- A steering arm: two rods turn it, and it turns the front fork of a small robot car, 45° each way.
- Datum: the steering axis at the stem's top face, on which the arm lies.
- Stem: plastic, 12.4 over its flats. Two pegs, 2.5 at the root, 2 at the tip and 1.8 high, stand 4.3 to each side. Two pilot holes for 2.2 mm tapping screws lie 3 ahead and 3 behind.
- Rods: each ends in a ball joint on an M3 spacer that hangs under the arm, 32 to each side of the axis. The ball's centre lies 14.5 below the arm's underside.
- With the servo stalled, at 200 N mm, each rod pulls or pushes with up to 4.4 N at full lock.
- Indoors; 400 a year.

The forces are small: 200 N mm over two arms is 100 N mm at the root of each. Position matters more, because any slip on the stem becomes a steering error. A flat plate of 2 mm 6061-T6, laser-cut and anodised, gives both holes and outline in one cut.

Each arm is 8 wide, set by the 3.4 hole at its end, which keeps 2.3 mm of metal on both sides. At that width the bending stress in the plate's own plane is 100 / (2 × 8² / 6) = 4.7 MPa. The rods also pull 15.5 below the plate's middle: 4.4 × 15.5 = 68 N mm, which at 45° splits into 48 N mm of flatwise bending and 48 N mm of twist. The bending adds 48 / (8 × 2² / 6) = 9 MPa, about 14 MPa in all, and the twist gives 48 / (0.28 × 8 × 2²) = 5.4 MPa of shear. The alloy yields at about 240 MPa, so the section is ample. The bar is 72 long.

In the middle it widens to a front and a rear lobe round the stem's fixings. The peg holes are 2.5, the size of the pegs' roots, so the bar seats on the tapers without play. The screw holes are 2.3 and only clamp.

The model, in CadQuery:

```python
"""Crossbar."""

import cadquery as cq

PLATE = 2
M3_CLEAR = 3.4
SMALL_CLOSE = 2.3
SIDES = (-1, 1)  # left, right
ARM = 32
BAR_R = 4
PEG_D = 2.5
STEM_PEGS = [(0, 4.3 * s) for s in SIDES]
STEM_SCREWS = (-3, 3)


def both_sides(half):
    """The corners of an outline that is symmetric about y = 0."""
    return half + [(x, -y) for x, y in reversed(half) if y]


def bar(front, rear):
    """A steering arm, widened in the middle to a front and a rear lobe."""
    end, r = ARM + BAR_R, BAR_R - 0.5
    waist = 14
    corners = both_sides([(-front, 0), (-BAR_R, waist), (-BAR_R, end), (BAR_R, end), (BAR_R, waist), (rear, 0)])
    return (
        cq.Workplane("XY")
        .polyline(corners)
        .close()
        .extrude(PLATE)
        # lobes
        .edges("|Z and (<X or >X)")
        .fillet(7)
        # ends
        .edges("|Z and (<Y or >Y)")
        .fillet(r)
        # waists
        .edges("|Z")
        .filter(lambda e: abs(abs(e.Center().y) - waist) < 0.01)
        .fillet(8)
    )


result = (
    bar(13, 9)
    .faces(">Z")
    .workplane(origin=(0, 0, 0))
    .pushPoints([(0, ARM * s) for s in SIDES])
    .hole(M3_CLEAR)
    .pushPoints([(u, 0) for u in STEM_SCREWS])
    .hole(SMALL_CLOSE)
    .pushPoints(STEM_PEGS)
    .hole(PEG_D)
)
```
